An idler pulley for a 25 wide toothed belt runs on two sealed 6002 bearings (15 × 32 × 9) with a spacer between their inner rings, 30 long in all. Please design the fixed axle. It stands on a 10 thick aluminium plate with a 15 bore; take the plate's upper face as zero. The pulley's lower face must run 2 above it. From below, an M8 screw reaches the axle through a disc that bears on the plate. A fixed deck lies at 50. The belt pulls sideways with up to 1300 N at height 16.5. The bearings must come off for replacement without a press. The place is dusty and hard to reach for oiling or painting. One per gripper, 60 a year.

With no paint or oil to protect it, the axle is turned from stainless 303 and passivated. The bearing seat is turned and grooved first, then the pilot is turned and tapped.

A 20 collar, 2 high, sits on the plate. It sets the pulley's running gap and touches only the lower bearing's inner ring. Above it the 15 seat is 30 long, and a 1.1 groove takes a circlip, so that hand tools free the bearings. The seat and the land above the groove are turned to f6, 14.973 to 14.984, and drawn at 14.98. A 6002's bore is 14.992 to 15.000, so the bearings slide off with 0.008 to 0.027 of play. A plain 15.00 can grip them by up to 0.008, and even g6, 14.983 to 14.994, by 0.002. The belt always pulls on the same side of the inner rings, so they can do without a grip. The top ends at 36, well under the deck.

Below, the pilot is 14.96 for the 15 bore and 9 long, 1 short of the plate, so that the M8 screw pulls the collar down and not the disc onto the pilot. The thread is 24 deep.

The bending is greatest at the plate's face: 1300 N × 16.5 mm = 21.5 N m. A 14.96 section with an 8 hole has 302 mm³, so 71 MPa.

The model, in CadQuery:

```python
"""Idler axle."""

import cadquery as cq

PITCH = {4: 0.7, 5: 0.8, 6: 1, 8: 1.25, 10: 1.5, 12: 1.75}
LEAD = 0.5
PLAY = 0.04
THIN = 10
PIVOT_Z = 327
BAR_Z = PIVOT_Z + 155
IDLER_Z, IDLER_H, IDLER_BEARING = BAR_Z + 2, 30, (15, 32, 9)  # two 6002


def tapped(body, face, size, depth):
    """Blind threads, with the tap drill three pitches deeper."""
    drill = {4: 3.3, 5: 4.2, 6: 5, 8: 6.8, 10: 8.5, 12: 10.2}[size]
    return (
        body.faces(face).workplane().hole(size, depth)
        .faces(face).workplane().hole(drill, depth + 3 * PITCH[size])
    )


AXLE_R, AXLE_COLLAR, AXLE_SEAT, AXLE_THREAD = IDLER_BEARING[0] / 2, 10, IDLER_Z - BAR_Z, 24
CIRCLIP, CIRCLIP_GROOVE = (14.3, 1), 1.1  # DIN 471 15
AXLE_TOP = AXLE_SEAT + IDLER_H
SEAT_R = AXLE_R - 0.01  # f6, 14.973 to 14.984 across: the bearings slide off, over the land above the groove too
# (radius, height) points, to be revolved about z.
AXLE = [(0, 1 - THIN), (AXLE_R - PLAY / 2 - LEAD, 1 - THIN), (AXLE_R - PLAY / 2, 1 + LEAD - THIN), (AXLE_R - PLAY / 2, 0), (AXLE_COLLAR, 0), (AXLE_COLLAR, AXLE_SEAT),
        (SEAT_R, AXLE_SEAT), (SEAT_R, AXLE_TOP), (CIRCLIP[0] / 2, AXLE_TOP), (CIRCLIP[0] / 2, AXLE_TOP + CIRCLIP_GROOVE), (SEAT_R, AXLE_TOP + CIRCLIP_GROOVE),
        (SEAT_R, AXLE_TOP + 3.5), (SEAT_R - LEAD, AXLE_TOP + 4), (0, AXLE_TOP + 4)]

axle = cq.Workplane("XZ").polyline(AXLE).close().revolve(360, (0, 0, 0), (0, 1, 0))
axle = tapped(axle, "<Z", 8, AXLE_THREAD)

result = axle
```
